Design the spacer between a robot's tool flange and the vacuum head below it. 300 a year, indoors.

**Top:** flange ISO 9409-1-50-4-M6. Four M6 threads on Ø50 at 45°, a Ø31.5 recess, and a Ø6 dowel hole on the same circle at 0°. The flange's face is Ø63.

**Bottom:** the head's upper face has a Ø20 centring recess 3.5 mm deep, four M5 threads on Ø62 at 0° and 90°, and a Ø4 dowel hole 22 mm out at 0°.

Hose and fittings on the head need at least 100 mm of free height beside the spacer. Total height may be 120 to 150 mm. The fitter must be able to take the head off while the spacer stays on the robot, and reach all screws with hex keys.

The spacer carries a load of up to 20 kg that swings: allow 100 N m of bending. Every gram counts against the robot's payload.

A turned spool in 6061-T6 keeps both faces square to one axis and weighs about 0.4 kg. It is 135 mm high, with a Ø62 x 10 flange on top, a Ø76 x 7 foot and a Ø35 waist between them. That leaves 118 mm of free height.

The M6 heads set the waist. They are Ø10 on a Ø50 circle, so anything over Ø40 would foul them. With its Ø14 bore the waist sees 100 N m / 4,100 mm³ = 24 MPa.

The M6 screws go up through the top flange from below. Four Ø6.6 holes in the foot, in line with them, let a long key through. The M5 screws go down through the foot from the open waist, so the head comes off alone.

A 3 mm spigot at each end centres the part, Ø31.46 above and Ø19.88 below. Bores for a 6 mm and a 4 mm dowel fix the angle.

The model, in build123d:

```python
"""Stem."""

import math
from collections import namedtuple
from functools import cache
from build123d import *

class Sizes:
    """A named set of sizes."""

    def __init__(self, **sizes):
        self.__dict__.update(sizes)


PITCH = {3: 0.5, 4: 0.7, 5: 0.8, 6: 1, 8: 1.25, 10: 1.5, 12: 1.75, 20: 2.5}
TAP_DRILL = {3: 2.5, 4: 3.3, 5: 4.2, 6: 5, 8: 6.8, 10: 8.5, 12: 10.2, 20: 17.5}
CLEAR = {3: 3.4, 4: 4.5, 5: 5.5, 6: 6.6, 8: 9, 10: 11, 12: 13.5}
DRILL_POINT = 0.3  # 118 degrees, times the diameter
SLIP = 0.04
PRESS = 0.03
LEAD_IN = 0.5
PORT_PLAY = 0.12  # between a spigot and its pilot in a housing
PILOT_L = 3
TOOL = Sizes(steps=((88, 13), (76, 24), (63, 42)), pcd=50, m=6, recess=31.5, dowel=6, hollow=44, bore=16)
STEM = Sizes(d=35, length=135, top_d=62, top_t=10, foot_d=76, foot_t=7, pcd=62, pilot=20, bore=14, dowel=4, dowel_x=22)
UNDER = (Align.CENTER, Align.CENTER, Align.MAX)
Holes = namedtuple("Holes", "kind plane at d depth through fine", defaults=(True, None))


def sin(degrees):
    return math.sin(math.radians(degrees))


def cos(degrees):
    return math.cos(math.radians(degrees))


def circle_of(d, count, first=0):
    return [(d / 2 * cos(first + 360 * k / count), d / 2 * sin(first + 360 * k / count)) for k in range(count)]


def above(z):
    return Plane.XY.offset(z)


def below(z):
    """The plane at z that faces down; its y is the piece's -y."""
    return Plane((0, 0, z), (1, 0, 0), (0, 0, -1))


def cut(groups):
    """Cuts groups of holes into the part that is being built."""
    for h in groups:
        with Locations(*[h.plane.location * Pos(x, y) for x, y in h.at]):
            if h.kind == "sink":
                Cone(h.d / 2 - h.depth, h.d / 2, h.depth, align=UNDER, mode=Mode.SUBTRACT)
            else:
                Cylinder(h.d / 2, h.depth, align=UNDER, mode=Mode.SUBTRACT)
            if h.kind == "tap" and not h.through:
                Cylinder(TAP_DRILL[h.d] / 2, h.depth + 2 * PITCH[h.d], align=UNDER, mode=Mode.SUBTRACT)
            if h.kind == "ream" and not h.through:
                with Locations((0, 0, -h.depth)):
                    Cone(0, h.d / 2 - 0.1, DRILL_POINT * h.d, align=UNDER, mode=Mode.SUBTRACT)


def outline(points, plane=Plane.XY):
    """A sketch through corners (x, y), or (x, y, radius) where they are rounded."""
    corners = [p[:2] for p in points]
    if sum(a[0] * b[1] - b[0] * a[1] for a, b in zip(corners, corners[1:] + corners[:1])) < 0:
        corners.reverse()
    with BuildSketch(plane) as sketch:
        Polygon(*corners, align=None)
        for x, y, radius in (p for p in points if len(p) == 3):
            fillet(sketch.vertices().sort_by_distance((x, y, 0))[0], radius)
    return sketch.sketch


def broken(profile, size=LEAD_IN):
    """A half section (radius, z), counter-clockwise, with its square outer edges chamfered."""
    out = []
    for a, b, c in zip(profile[-1:] + profile[:-1], profile, profile[1:] + profile[:1]):
        (ux, uy), (vx, vy) = (b[0] - a[0], b[1] - a[1]), (c[0] - b[0], c[1] - b[1])
        u, v = math.hypot(ux, uy), math.hypot(vx, vy)
        if b[0] > 0 and ux * vy - uy * vx > 0.99 * u * v and min(u, v) >= 2.4 * size:
            out += [(b[0] - ux / u * size, b[1] - uy / u * size), (b[0] + vx / v * size, b[1] + vy / v * size)]
        else:
            out.append(b)
    return out


def steps(bores, rounds):
    """A half section from its bores and its outer diameters, each a list of (diameter, z from, z to) that rises."""
    side = lambda rows: [(d / 2, z) for d, z0, z1 in rows for z in (z0, z1)]
    return side(rounds) + side(bores)[::-1]


def turn(profile, mode=Mode.ADD):
    revolve(outline(profile, Plane.XZ), Axis.Z, mode=mode)


TOOL_SCREWS = circle_of(TOOL.pcd, 4, 45)
STEM_SCREWS = circle_of(STEM.pcd, 4)
STEM_WAIST = (STEM.d, STEM.foot_t, STEM.length - STEM.top_t)
STEM_PROFILE = broken(steps([(STEM.bore, -PILOT_L, STEM.length + PILOT_L)],
                            [(STEM.pilot - PORT_PLAY, -PILOT_L, 0), (STEM.foot_d, 0, STEM.foot_t + 2), (STEM.top_d, STEM.foot_t + 2, STEM.length), (TOOL.recess - SLIP, STEM.length, STEM.length + PILOT_L)]))
STEM_HOLES = [Holes("drill", above(STEM.length), TOOL_SCREWS, CLEAR[6], STEM.top_t), Holes("ream", above(STEM.length), [(TOOL.pcd / 2, 0)], TOOL.dowel - PRESS, STEM.top_t), Holes("drill", below(0), STEM_SCREWS, CLEAR[5], STEM.foot_t),
              Holes("ream", below(0), [(STEM.dowel_x, 0)], STEM.dowel - PRESS, STEM.foot_t), Holes("drill", below(0), TOOL_SCREWS, CLEAR[6], STEM.foot_t)]  # the last let a driver through to the flange's screws


@cache
def make_stem():
    d, z0, z1 = STEM_WAIST
    with BuildPart() as stem:
        turn(STEM_PROFILE)
        turn(steps([(d, z0, z1)], [(STEM.foot_d + 2, z0, z1)]), Mode.SUBTRACT)
        cut(STEM_HOLES)
    return stem.part


result = make_stem()
```
